Electronics and a condenser fan stand behind the right side of a benchtop steam steriliser and need air, while the outside is wiped with 70% ethanol and may catch water running down from the filler above. The panel that closes this side, 3,000 a year, reaches from the front face (y = 0) round the rear corner at y 590, and from the cabinet's underside (z = 0) up to the top cover's skirt at z 350, with the tank deck's edge behind that seam. It takes 4.2 mm screws at y 32, z 317 and at y 55, 295 and 535, z 10, and on the cabinet's rear face, 11 mm in from the frame's side, at z 52 and 317; it must be earthed through the frame, and parts inside, other than the frame, keep 15 mm away from the panel.

Air has to get in where water may run down, so the vents are louvres pressed inward and open at their top. Each recess slopes from 5 mm deep at its upper end to nothing at its lower end, and a drip that enters it runs back outside. No louvre stands out from the face to hinder wiping.

There are two columns of six, each louvre 60 × 18 mm. One opens about 4 × 54 = 216 mm², so all twelve give 26 cm². With the sheet's own thickness they reach 6 mm inward, within the 15 mm that is free.

The panel is 1 mm DC01, punched, folded and powder-coated, with the screw seats masked so that the screws earth it. It is 349 mm high, which leaves 1 mm under the top cover's skirt. The rear edge folds 22 mm round the corner and takes two of the six screws, through 4.8 mm holes.

CAD program (FreeCAD, mm):

```python
"""Right panel. Its origin is at bench level, 38 below the cabinet's underside, and at half depth, 295 behind the front face."""

import math

import FreeCAD as App
import Part
from FreeCAD import Vector

DEPTH, BOTTOM, SEAM = 590, 38, 387
SKIN = 1
FLANGE = 22
CLEAR = 4.8
LOUVRE_L, LOUVRE_W, LOUVRE_H = 60, 18, 5
LOUVRE_GRID, LOUVRE_Z = (204, 25, 2, 6), 248

# x runs from rear to front, y up, z into the case
SIDE_SCREWS = [(DEPTH / 2 - y, z) for y, z in ((32, 355), (55, 48), (DEPTH / 2, 48), (DEPTH - 55, 48))]
WRAP_SCREWS = [(z, 12) for z in (90, 355)]

rear, front = -DEPTH / 2 - SKIN, DEPTH / 2


def bend(r, start, end):
    """A quarter round of the rear fold, from start to end."""
    d = r * math.sqrt(0.5)
    middle = Vector(rear + 2 * SKIN - d, BOTTOM, 2 * SKIN - d)
    return Part.Arc(start, middle, end).toShape()


# Folded sheet, inside radius SKIN
p = [Vector(x, BOTTOM, z) for x, z in (
    (front, 0),
    (rear + 2 * SKIN, 0),
    (rear, 2 * SKIN),
    (rear, FLANGE),
    (rear + SKIN, FLANGE),
    (rear + SKIN, 2 * SKIN),
    (rear + 2 * SKIN, SKIN),
    (front, SKIN),
)]
profile = Part.Wire([
    Part.makeLine(p[0], p[1]),
    bend(2 * SKIN, p[1], p[2]),
    Part.makeLine(p[2], p[3]),
    Part.makeLine(p[3], p[4]),
    Part.makeLine(p[4], p[5]),
    bend(SKIN, p[5], p[6]),
    Part.makeLine(p[6], p[7]),
    Part.makeLine(p[7], p[0]),
])
sheet = Part.Face(profile).extrude(Vector(0, SEAM - BOTTOM, 0))

# pressed inward, open at its top
l, w, h = LOUVRE_L / 2, LOUVRE_W / 2, LOUVRE_H
trapezoid = Part.makePolygon([
    Vector(-l, -w, 0), Vector(l, -w, 0), Vector(l - h, -w, h), Vector(-l + h, -w, h), Vector(-l, -w, 0)])
ramp = Part.makePolygon([
    Vector(-l, -w, 0), Vector(-l, w, 0), Vector(-l, w, h), Vector(-l, -w, 0)])
hood = Part.Face(trapezoid).extrude(Vector(0, LOUVRE_W, 0)).common(
    Part.Face(ramp).extrude(Vector(LOUVRE_L, 0, 0)))

dx, dy, nx, ny = LOUVRE_GRID
louvres = [
    Vector((i - (nx - 1) / 2) * dx, LOUVRE_Z + (j - (ny - 1) / 2) * dy, 0)
    for i in range(nx) for j in range(ny)]

panel = sheet.fuse([hood.translated(at + Vector(0, 0, SKIN)) for at in louvres]).removeSplitter()
panel = panel.cut([hood.translated(at) for at in louvres])

holes = [Part.makeCylinder(CLEAR / 2, 10, Vector(x, y, -5)) for x, y in SIDE_SCREWS]
holes += [Part.makeCylinder(CLEAR / 2, 10, Vector(rear - 5, y, z), Vector(1, 0, 0)) for y, z in WRAP_SCREWS]

result = panel.cut(holes).removeSplitter()
Part.show(result)
```
